- Closes a robot's wheeled base from below and holds battery and sensors. V-0 needed; indoors; 2,000/year.
- Millimetres: y rearward, z from floor.
- Deck outline: x ±159, y −238 to 136; rim z 63. Between it and this part's rim, z 56, lies a 7 strip, whose lip stands 2.5 down inside the wall. Screws 2.9, into deck bosses that end at z 56: (±33,−225), (±141,−146), (±24,106).
- Chassis underside z 30 from y −125 to 20, open for the battery well at x ±86, y −117 to −70, and on to y −58 within x ±48; M4: (±60,−62), (±50,8).
- Battery 136×38×36, y −94, from below, 4 foam above; plug behind.
- Hatch screws: (±79,−94), (±78,25), (±78,119). Board access 80×82: (±78,72).
- Ultrasonic modules, board 45×20×1.6, cans 16 at 26 pitch, z 42: (0,−233), (±136.5,−207.5) turned 42°, (0,131.5).
- Floor sensors 13.6×7×8: (0,−209), (±138,−166), (±145,83) turned 90°.
- Tail, z 44 (switch 42): rocker switch 19.3×13, x −60; socket 8, x 60; M4 contacts, 12 hexagon heads, x ±38.
- Keep clear: castors, 100 circle, (±66,−178); tyres 130×20, (±149,0), z 65, dropping 7; tail wheels 40×24, (±118,102), their nuts to x 143, z 20; wheel covers, radius 106 about y −27, z 75, beyond x 152.

One moulding has to locate some twenty things, so I use V-0 ABS, injection-moulded with 2.5 mm walls. The outer wall leans 4°, and the tray draws vertically.

The battery goes in from below, so its well is an upturned box open at the underside. Battery and foam put its ceiling at z 67, above the rim. A pocket behind takes the plug, and a slot in the roof passes the lead.

Each ultrasonic board slides down two grooved guides onto a rib; the guides set its aim, including the 42° of the corner pair. The 16.5 mm holes for the cans lie across the draw, so they are drilled in a jig.

The switch sits in a niche 8 mm deep, which keeps its rocker behind the tail's face. Hexagonal pockets 1.2 mm deep, formed by a slide in the mould, stop the contacts turning while their nuts are tightened. Bosses carry the hatch screws, and wells take the deck screws from below. Wheels, castors and covers get plain openings.

CAD program (build123d, mm):

```python
"""Pan."""

import math
from build123d import *

X, Y, Z = Vector(1, 0, 0), Vector(0, 1, 0), Vector(0, 0, 1)
SIDES = (1, -1)  # the robot's left, then its right
WALL, GAP = 2.5, 0.2
SHELL_DRAFT, BOSS_DRAFT = 1.5, 0.6
CORNER_R, ROOT_R = WALL / 2, 1  # inside corners between walls, and round the roof of the switch's niche
BOSS_D, PILOT_D = 5.8, 2.3  # for 2.9 mm thread-forming screws
WELL_BORE, WELL_WALL, NEST, NEST_PLAY = 7.4, 1.5, 1.2, 1  # a screw's well, whose tip nests over the boss
CLEAR = {2.9: 3.6, 3: 3.4, 3.5: 4, 4: 4.5, 5: 5.5, 8: 8.4}
RIB = 1.1  # at its tip
SUNK = 1.2
BOND = 0.1
BATTERY_PAD = 6
PAD_LEFT = 0.68
BASE_HALF, NOSE, NOSE_CORNER, NOSE_R = 159, -238, -217, 48
TAIL, TAIL_FLAT, TAIL_CORNER, TAIL_R, TAIL_BLEND = 136, 86, 130, 42, 150
PAN_Z = 27
PAN_TOP = 56
DECK_Z = 76
PAN_DRAFT = 4
PAN_EDGE = 6
DECK_SCREWS = [(s * x, y) for x, y in ((33, -225), (141, -146), (24, 106)) for s in SIDES]
PAN_SCREWS = [(s * x, y) for x, y in ((60, -62), (50, 8)) for s in SIDES]
SONAR_PITCH = 26
SONAR_HOLE = 16.5
SONAR_CAN = 12
SONAR_BOARD = (45, 20, 1.6)
SONAR_Z = 42
BASE_SONARS = [(0, -233, 0), (136.5, -207.5, 42), (-136.5, -207.5, -42), (0, 131.5, 180)]  # x, y of the cans' faces, behind the wall, and their turn from ahead
CRADLE_WALL, CRADLE_BACK, CRADLE_LIP, CRADLE_TOP = 1.6, 5.5, 1.1, 51  # a grooved guide takes each end of a module's board, and laps it behind and in front
FLOOR_SENSORS = [(0, -209, 0), (138, -166, 0), (-138, -166, 0), (145, 83, 90), (-145, 83, 90)]
FLOOR_SENSOR = (13.6, 7, 8)
TAIL_Z, SWITCH_X, SWITCH_HOLE, JACK_X, JACK_D, DOCK_X = 44, -60, (19.3, 13), 60, 8, 38
SWITCH_Z, SWITCH_SUNK, SWITCH_NICHE = 42, 8, (28, 50.5)  # the main switch lies in a niche, out of a dock's or a wall's reach: wide, roof
DOCK_HEAD = 12
DOCK_THREAD = 4
BATTERY, BATTERY_Y, BATTERY_PLAY = (136, 38, 36), -94, 0.6
PLUG_POCKET, ROOF_HOLE = (84, 12), (18, 9)  # behind the battery, for its plug and the slack of both leads
POCKET_Y = BATTERY_Y + BATTERY[1] / 2 + BATTERY_PLAY + PLUG_POCKET[1] / 2
HATCH_SCREW_X = 79
SERVICE_X = 78
SERVICE_Y = 72
SERVICE_WINDOW = (80, 82)
SERVICE_SCREW_Y = 47
THICK_SHEET = 3
CHASSIS_Z = 30
CASTOR_X = 66
CASTOR_Y = -178
CASTOR_ROOM = 101
TAIL_WHEEL_Y = 102
TAIL_SLOTS, TAIL_SLOT_R = [(102, 137, 43), (130, 144.5, 14)], 6  # in the pan, for a tail wheel and for its nut: x from and to, long
AXLE_Y = 0
BRACKET_X = 133
COVER_Y, COVER_Z = -27, 75
COVER_R = 106
COVER_SPLIT = 152
PAN_SLOT = 62


def slope(degrees):
    return math.tan(math.radians(degrees))


def block(x, y, z, at=Plane.XY):
    """A box between these pairs of coordinates."""
    return Solid.make_box(*(abs(b - a) for a, b in (x, y, z)), Plane((min(x), min(y), min(z)))).moved(at.location)


def rod(at, way, d, length, draft=0.0):
    """A round bar from a point; with draft it grows along its way."""
    plane = Plane(at, z_dir=way)
    return Solid.make_cone(d / 2, d / 2 + length * slope(draft), length, plane) if draft else Solid.make_cylinder(d / 2, length, plane)


def pad(plane, wide, long, high, draft=1.0, corner=0.0):
    """A drafted block that stands on a plane and narrows as it rises."""
    with BuildPart() as part:
        with BuildSketch(plane):
            RectangleRounded(wide, long, corner) if corner else Rectangle(wide, long)
        extrude(amount=high, taper=draft)
    return part.part


def well(at, way, screw=2.9, bore=WELL_BORE, nest=NEST, long=150, draft=BOSS_DRAFT):
    """A tube that takes a screw from outside down to its floor: what is added, and what is bored."""
    at = Vector(at)
    bored = [rod(at + way * WALL, way, bore, long, draft), rod(at - way, way, CLEAR[screw], WALL + 2)]
    return [rod(at - way * nest, way, bore + 2 * WELL_WALL, long, draft)], bored + [rod(at, -way, BOSS_D + NEST_PLAY, nest + 1)] * bool(nest)


def rib(start, end, way, deep):
    """A rib whose free edge runs from start to end; it grows in its way until it meets the wall."""
    start, end = Vector(start), Vector(end)
    return [pad(Plane((start + end) / 2, end - start, way), (end - start).length + RIB, RIB, deep, -BOSS_DRAFT)], []


def hollowed(outer, room, features=(), parting=None):
    """A shell with its bosses, wells and ribs. They end in the wall, and may stand out past the parting plane."""
    added, bored = [a for f in features for a in f[0]], [b for f in features for b in f[1]]
    with BuildPart() as hollow:
        add(room)
        if added:
            add(added, mode=Mode.SUBTRACT)
    with BuildPart() as shell:
        add(outer)
        add(hollow.part, mode=Mode.SUBTRACT)
        if proud := [a.split(parting, Keep.BOTTOM) for a in added if parting and parting.to_local_coords(a).bounding_box().min.Z < -0.01]:
            add(proud)
        if bored:
            add(bored, mode=Mode.SUBTRACT)
    return shell.part


def blended(body, other, mode=Mode.ADD, where=lambda edge: True, radius=CORNER_R):
    """A body with another one added or taken away, rounded along the edges in which they meet."""
    with BuildPart() as both:
        add(body)
        add(other, mode=mode)
        fillet(both.edges(Select.NEW).filter_by(where), radius)
    return both.part


def round_end(body, way, radius=CORNER_R, where=lambda edge: True):
    """A body whose last face in that way has its edges rounded."""
    with BuildPart() as part:
        add(body)
        fillet(part.faces().filter_by(GeomType.PLANE).sort_by(Axis((0, 0, 0), way))[-1].edges().filter_by(where), radius)
    return part.part


TAIL_FACE = Plane((0, TAIL - (PAN_TOP - TAIL_Z) * slope(PAN_DRAFT), TAIL_Z), X, Y.rotate(Axis.X, -PAN_DRAFT))
SWITCH_FACE = Plane(TAIL_FACE.from_local_coords((SWITCH_X, TAIL_Z - SWITCH_Z, 0)) - Y * SWITCH_SUNK, X, TAIL_FACE.z_dir)
DOCK_SEATS = [Plane(TAIL_FACE.from_local_coords((s * DOCK_X, 0, -SUNK)), X * -s, TAIL_FACE.z_dir) for s in SIDES]
SONAR_FACES = [Plane((x, y, SONAR_Z), X.rotate(Axis.Z, turn), (-Y).rotate(Axis.Z, turn)) for x, y, turn in BASE_SONARS]
PAN_PARTING = Plane((0, 0, PAN_TOP), X, -Z)
BATTERY_ROOF = PAN_Z + BATTERY[2] + BATTERY_PAD * PAD_LEFT
FLOOR_SEATS = [Plane((x, y, PAN_Z + FLOOR_SENSOR[2]), X.rotate(Axis.Z, turn), Z) for x, y, turn in FLOOR_SENSORS]
HATCH_SCREWS = [(s * HATCH_SCREW_X, BATTERY_Y) for s in SIDES] + [(s * SERVICE_X, SERVICE_Y + end * SERVICE_SCREW_Y) for s in SIDES for end in SIDES]
TYRE_SLOT_X = BRACKET_X + THICK_SHEET + 1


def plan(inset=0.0):
    """The base seen from above."""
    with BuildSketch() as outline:
        with BuildLine():
            ThreePointArc((-BASE_HALF, NOSE_CORNER), (0, NOSE), (BASE_HALF, NOSE_CORNER))
            Polyline((BASE_HALF, NOSE_CORNER), (BASE_HALF, TAIL_CORNER), (TAIL_FLAT, TAIL), (-TAIL_FLAT, TAIL), (-BASE_HALF, TAIL_CORNER), (-BASE_HALF, NOSE_CORNER))
        make_face()
        for y, radius in ((NOSE_CORNER, NOSE_R), (TAIL_CORNER, TAIL_R), (TAIL, TAIL_BLEND)):
            fillet([v for v in outline.vertices() if abs(v.Y - y) < 0.001], radius)
        if inset:
            offset(amount=-inset)
    return outline.sketch


def dished(rim, floor, draft, edge, wall):
    """The base's outline drawn from the height of a rim to that of its floor or roof."""
    face = Pos(0, 0, rim) * plan(wall)
    with BuildPart() as skin:
        extrude(face, amount=abs(floor - rim) - wall, dir=Z, taper=draft)
        fillet(skin.edges().group_by(Axis.Z)[-1], edge - wall)
        if wall:
            extrude(face, amount=1, dir=-Z)
        if floor < rim:
            mirror(about=Plane.XY.offset(rim), mode=Mode.REPLACE)
    return skin.part


def pan_skin(wall=0.0):
    return dished(PAN_TOP, PAN_Z, PAN_DRAFT, PAN_EDGE, wall)


def battery_well(wall=0.0):
    """The room for the battery and its plug, which is open below; with wall, what stands round it."""
    grow, high = 2 * (BATTERY_PLAY + wall + BATTERY[2] * slope(1)), BATTERY_ROOF - PAN_Z + 1 + wall
    with BuildPart() as room:
        for wide, y in ((BATTERY[0], BATTERY_Y), (PLUG_POCKET[0], BATTERY_Y + PLUG_POCKET[1])):
            add(pad(Plane((0, y, PAN_Z - 1)), wide + grow, BATTERY[1] + grow, high, 1, WALL + wall))
        if wall:
            fillet([e for e in room.edges(Select.NEW) if e.bounding_box().size.Z > high / 2], WALL)
    return round_end(room.part, Z, CORNER_R + wall)


def switch_niche(wall=0.0):
    """The main switch's niche, which is open below and behind; with wall, what stands round it."""
    (wide, roof), long = SWITCH_NICHE, 3 * SWITCH_SUNK
    front = SWITCH_FACE.origin.Y - (SWITCH_FACE.origin.Z - PAN_Z + 1) * slope(PAN_DRAFT)
    niche = pad(Plane((SWITCH_X, front + long / 2, PAN_Z - 1)), wide + 2 * wall, long + 2 * wall, roof - PAN_Z + 1 + wall, PAN_DRAFT, 2.5 + wall)
    return niche if wall else round_end(niche, Z, ROOT_R)


def sonar_holes(face, long=12):
    return [rod(face.from_local_coords((s * SONAR_PITCH / 2, 0, -8)), face.z_dir, SONAR_HOLE, 8 + long) for s in SIDES]


def sonar_cradle(face):
    """A module's board slides down two grooved guides onto a rib; they set its aim, and back it."""
    (long, high, thick), t = SONAR_BOARD, CRADLE_WALL
    middle = face.from_local_coords((0, -high / 2, -SONAR_CAN - thick / 2))
    x, y, floor = long / 2 + BOND, (thick + BOND) / 2, Plane((middle.X, middle.Y, PAN_Z + 1), face.x_dir, Z)
    with BuildPart() as guides:
        with BuildSketch(floor):
            Polygon((x - CRADLE_LIP, -y - t), (x + t, -y - t), (x + t, y + t), (x - CRADLE_BACK, y + t), (x - CRADLE_BACK, y), (x, y), (x, -y), (x - CRADLE_LIP, -y), align=None)
            mirror(about=Plane.YZ)
        extrude(amount=CRADLE_TOP - floor.origin.Z, dir=Z, taper=BOSS_DRAFT)
    return [*guides.solids(), *rib(middle - face.x_dir * x, middle + face.x_dir * x, -Z, middle.Z - floor.origin.Z)[0]], []


def tail_holes(long=10):
    """For the main switch, the charging socket, and each dock contact with the pocket for its head."""
    with BuildPart() as holes:
        with BuildSketch(Plane(SWITCH_FACE.origin - Y * 4, X, Y)):
            Rectangle(*SWITCH_HOLE)
        extrude(amount=4 + long)
        for x, d in ((JACK_X, JACK_D), (DOCK_X, DOCK_THREAD), (-DOCK_X, DOCK_THREAD)):
            add(rod(TAIL_FACE.from_local_coords((x, 0, -WALL / 2)) - Y * 3, Y, d + 2 * GAP, 3 + long))
        with BuildSketch(*DOCK_SEATS):
            RegularPolygon((DOCK_HEAD + GAP) / 2, 6, major_radius=False, rotation=30)
        extrude(amount=long, dir=Y)
    return list(holes.solids())


def castor_rooms():
    return [rod((s * CASTOR_X, CASTOR_Y, PAN_Z), Z, CASTOR_ROOM, PAN_EDGE, SHELL_DRAFT) for s in SIDES]


def floor_holes():
    grow = 2 * (GAP + FLOOR_SENSOR[2] * slope(BOSS_DRAFT))
    return [pad(-seat, FLOOR_SENSOR[0] + grow, FLOOR_SENSOR[1] + grow, FLOOR_SENSOR[2], BOSS_DRAFT) for seat in FLOOR_SEATS]


def wheel_slots(x, y, half, z):
    return [block((s * x, s * 2 * BASE_HALF), (y - half, y + half), z) for s in SIDES]


def cover_notches():
    """Where the outer wheel covers are let into the pan."""
    return [rod((s * (COVER_SPLIT - GAP), COVER_Y, COVER_Z), X * s, 2 * (COVER_R + GAP), 20) & slot for s, slot in zip(SIDES, wheel_slots(0, COVER_Y, 2 * COVER_R, (PAN_Z - 1, PAN_TOP + 1)))]


def pan_moulding():
    hatch_bosses = [([rod((*at, PAN_Z + 9), -Z, BOSS_D, 8, BOSS_DRAFT)], [rod((*at, PAN_Z - 1), Z, PILOT_D, 11, -BOSS_DRAFT)]) for at in HATCH_SCREWS]
    seats = [([rod((x, y, CHASSIS_Z), -Z, 8, 3, 5)], [rod((x, y, PAN_Z - 1), Z, CLEAR[4], 8)]) for x, y in PAN_SCREWS]
    wells = [well((x, y, PAN_TOP), -Z) for x, y in DECK_SCREWS]
    sensors = [pad(seat.offset(1 - FLOOR_SENSOR[2]), FLOOR_SENSOR[0] + 4, FLOOR_SENSOR[1] + 4, FLOOR_SENSOR[2] - 1) for seat in FLOOR_SEATS], floor_holes()
    room = blended(pan_skin(WALL), [battery_well(WALL), switch_niche(WALL)], Mode.SUBTRACT)
    pockets, cradles = [([pocket(WALL)], [pocket()]) for pocket in (battery_well, switch_niche)], [sonar_cradle(face) for face in SONAR_FACES]
    with BuildPart() as pan:
        add(hollowed(pan_skin(), room, [*pockets, sensors, *cradles, *hatch_bosses, *seats, *wells], PAN_PARTING))
        with BuildSketch(Plane.XY.offset(PAN_Z)):
            with Locations((SERVICE_X, SERVICE_Y)):
                RectangleRounded(*SERVICE_WINDOW, 6)
            for x0, x1, long in TAIL_SLOTS:
                with Locations(((x0 + x1) / 2, TAIL_WHEEL_Y)):
                    RectangleRounded(x1 - x0, long, TAIL_SLOT_R)
            mirror(about=Plane.YZ)
        with BuildSketch(Plane((0, POCKET_Y, BATTERY_ROOF))):
            SlotOverall(*ROOF_HOLE)
        extrude(amount=WALL + 1, dir=Z, mode=Mode.SUBTRACT)
        add(castor_rooms(), mode=Mode.SUBTRACT)
        add([*wheel_slots(TYRE_SLOT_X, AXLE_Y, PAN_SLOT, (0, DECK_Z)), *cover_notches()], mode=Mode.SUBTRACT)
        add(tail_holes(), mode=Mode.SUBTRACT)
    return pan.part


with BuildPart() as pan:
    add(pan_moulding())
    add([hole for face in SONAR_FACES for hole in sonar_holes(face)], mode=Mode.SUBTRACT)

result = pan.part
```
